Screen leads enter a simulator's shell through a 56 mm hole in its lower, sloping facet. Design the cover for that hole.

The facet is a flat strip 98 mm wide. Measured from its upper fold, the hole's centre is at 50 mm. Four M5 press nuts sit 75 mm to each side of the centre line, at 24 and 84 mm. A slot 128 mm long and 6 mm wide, centred at 88 mm, lets flat leads out, and it must stay open with the cover on. Slots for cable ties begin 100 mm from the centre line and must stay free too.

There's no load beyond its own weight and the machine's shaking. Users take it off by hand tool when they change screens. Three per machine make 180 a year.

A flat cover screwed on from outside is enough. I cut it by laser from 2 mm 5052 aluminium and powder-coat it to go with the shell. At this size, held at four points, 2 mm doesn't rattle, and it needs no folds.

It measures 176 by 83 mm, from 12 to 95 mm down the facet. That covers the 56 mm hole with plenty of overlap, stays inside the 98 mm strip and ends 12 mm short of the tie slots.

The lower edge has a notch 128 mm wide that starts at 85 mm, exactly the upper edge of the lead slot. Flat leads stay in place while the cover comes off, because the notch is open downward. The four 5.5 mm holes sit outside the notch. The four outer corners have an 8 mm radius, since hands reach under here without looking. The two corners where the notch meets the lower edge, 64 mm to each side, would be sharp points if left square, so they have a 5 mm radius. 8 mm doesn't fit there: the notch's side is 10 mm long, and its inner corner takes 3 mm of that.

The model, in build123d:

```python
"""Shell hatch."""

from build123d import *

CLEAR = {3: 3.4, 4: 4.5, 5: 5.5, 6: 6.6, 8: 9, 10: 11, 12: 13.5}
HATCH_SCREWS = [(x, y) for x in (-75, 75) for y in (24, 84)]
HATCH_SLIT = ((0, 88), 128, 6)  # flat leads pass here with the hatch on


def shape(points, radius=0, mode=Mode.ADD):
    """A polygon in the sketch, with round corners."""
    if sum(a[0] * b[1] - a[1] * b[0] for a, b in zip(points, [*points[1:], points[0]])) < 0:
        points = points[::-1]
    face = Face(Wire.make_polygon([(*p, 0) for p in points]))
    add(face.fillet_2d(radius, face.vertices()) if radius else face, mode=mode)


def holes(points, d):
    with Locations(*points):
        Circle(d / 2, mode=Mode.SUBTRACT)


def windows(points, width, height, radius):
    with Locations(*points):
        RectangleRounded(width, height, radius, mode=Mode.SUBTRACT)


def mirrored(points):
    """Half an outline, closed by its image across the y axis."""
    return [*points, *[(-x, y) for x, y in reversed(points) if x]]


OVERLAY_T = 2

with BuildPart() as part:
    with BuildSketch() as plan:
        shape(mirrored([(88, 12), (88, 95)]), 8)
        windows([(0, 95)], HATCH_SLIT[1], 2 * (95 - HATCH_SLIT[0][1]) + HATCH_SLIT[2], 3)
        fillet([v for v in plan.vertices() if abs(v.X) < 70 and v.Y > 94], 5)  # where the notch meets the lower edge, for groping hands
        holes(HATCH_SCREWS, CLEAR[5])
    extrude(amount=OVERLAY_T)

result = part.part
```
